Roof and operator console of a robot's control cabinet. Origin: the line where the level and the sloping faces would meet, 1,125 mm above the floor.

- Walls below: 390 mm apart outside, level for 937 mm rearward, then falling at 44° over 332 mm of depth to a front with 60 mm corner radii. The joint to them must be dust-tight and permanent.
- A robot pedestal, 214 mm square, passes through 600 mm behind the line. It moves slightly and must not touch.
- Cables rise 170 mm behind the pedestal's centre through a bush for a 60 mm hole in a plate above.
- Touchscreen: body 304 × 230 mm, M4 studs at ±162 and ±94 mm from its centre.
- Three push buttons, one stop button and two signal lamps, all with 22 mm necks.
- Used standing, indoors; 200 a year.

Roof and console are one sheet of 1.5 mm DC01 with a single 44° bend. That leaves no seam above the electrics where dust could enter. It is laser cut flat, bent, welded to the walls and powder coated.

The front corners are cut as quarter-ellipses, because a 60 mm upright radius meets a 44° slope as an ellipse with half-axes of 60 and 83 mm.

The screen's opening is 306 × 232 mm, 1 mm clear all round. Its centre lies 166 mm down the slope, about 1,010 mm above the floor. Four 22.5 mm holes follow in a row at 380 mm, where a hand reaches the stop button without crossing the screen. The two lamp holes are on the level part.

The pedestal gets a 218 mm square opening, 2 mm clear on each side, so the arm's movement never loads the sheet. The cable hole is 66 mm.

The model, in CadQuery:

```python
"""Cabinet top."""

import math
import cadquery as cq

HEAD = 214
DUCT_Y, DUCT_D = 170, 60
SKIN = 1.5
CAB_W = 390
CAB_FRONT = -932
CAB_REAR = 337
NOSE_R = 60
SLOPE_Y, SLOPE = -600, 44
SIDE = CAB_W / 2
SCREEN_W, SCREEN_H, SCREEN_DOWN, SCREEN_RIM = 342, 268, 166, 18
BUTTON_DOWN, BUTTON_XS, PANEL_HOLE = 380, (-120, -40, 40, 120), 22.5
LAMP_X, LAMP_Y = 98, -420
CLEAR = {3: 3.4, 4: 4.5, 5: 5.5, 6: 6.6, 8: 9, 10: 11, 12: 13.5}


def corners(x, y):
    return [(x, y), (-x, y), (-x, -y), (x, -y)]


def centred(w, h, r):
    return cq.Sketch().rect(w, h).vertices().fillet(r)


TAN = math.tan(math.radians(SLOPE))
SCREEN_POINTS = corners(SCREEN_W / 2 - 9, SCREEN_H / 2 - 40)


def make_cabinet_top():
    """The top and the sloping console; the origin is where their outer faces would meet."""
    back = 2 * SKIN * math.tan(math.radians(SLOPE / 2))
    angle = math.radians(SLOPE)
    slope = cq.Workplane(cq.Plane((0, 0, 0), (1, 0, 0), (0, -math.sin(angle), math.cos(angle))))
    stretch = math.hypot(1, TAN)
    nose = (CAB_FRONT - SLOPE_Y) * stretch - SKIN * TAN

    top = (
        cq.Workplane("XY")
        .box(CAB_W, CAB_REAR - SLOPE_Y - back, SKIN, centered=(True, False, False))
        .translate((0, back, -SKIN))
    )
    bend = (
        cq.Workplane("XZ", origin=(0, back, 0))
        .polyline([(-SIDE, -SKIN), (SIDE, -SKIN), (SIDE, 0), (-SIDE, 0)])
        .close()
        .revolve(SLOPE, (0, -2 * SKIN), (1, -2 * SKIN))
    )
    console = (
        slope.moveTo(-SIDE, -back)
        .lineTo(-SIDE, nose + NOSE_R * stretch)
        .ellipseArc(NOSE_R, NOSE_R * stretch, 180, 270)
        .lineTo(SIDE - NOSE_R, nose)
        .ellipseArc(NOSE_R, NOSE_R * stretch, 270, 360)
        .lineTo(SIDE, -back)
        .close()
        .extrude(-SKIN)
    )
    piece = top.union(bend).union(console)

    screen_window = (
        cq.Workplane(slope.plane)
        .pushPoints([(0, -SCREEN_DOWN)])
        .placeSketch(centred(SCREEN_W - 2 * SCREEN_RIM, SCREEN_H - 2 * SCREEN_RIM, 2))
        .extrude(-SKIN)
    )
    screen_holes = (
        cq.Workplane(slope.plane)
        .pushPoints([(x, y - SCREEN_DOWN) for x, y in SCREEN_POINTS])
        .circle(CLEAR[4] / 2)
        .extrude(-SKIN)
    )
    buttons = (
        cq.Workplane(slope.plane)
        .pushPoints([(x, -BUTTON_DOWN) for x in BUTTON_XS])
        .circle(PANEL_HOLE / 2)
        .extrude(-SKIN)
    )
    lamps = (
        cq.Workplane("XY")
        .pushPoints([(side * LAMP_X, LAMP_Y - SLOPE_Y) for side in (1, -1)])
        .circle(PANEL_HOLE / 2)
        .extrude(-SKIN)
    )
    head_window = (
        cq.Workplane("XY")
        .pushPoints([(0, -SLOPE_Y)])
        .placeSketch(centred(HEAD + 4, HEAD + 4, 5))
        .extrude(-SKIN)
    )
    duct = cq.Workplane("XY").moveTo(0, DUCT_Y - SLOPE_Y).circle((DUCT_D + 6) / 2).extrude(-SKIN)

    return (
        piece.cut(screen_window)
        .cut(screen_holes)
        .cut(buttons)
        .cut(lamps)
        .cut(head_window)
        .cut(duct)
    )


result = make_cabinet_top()
```
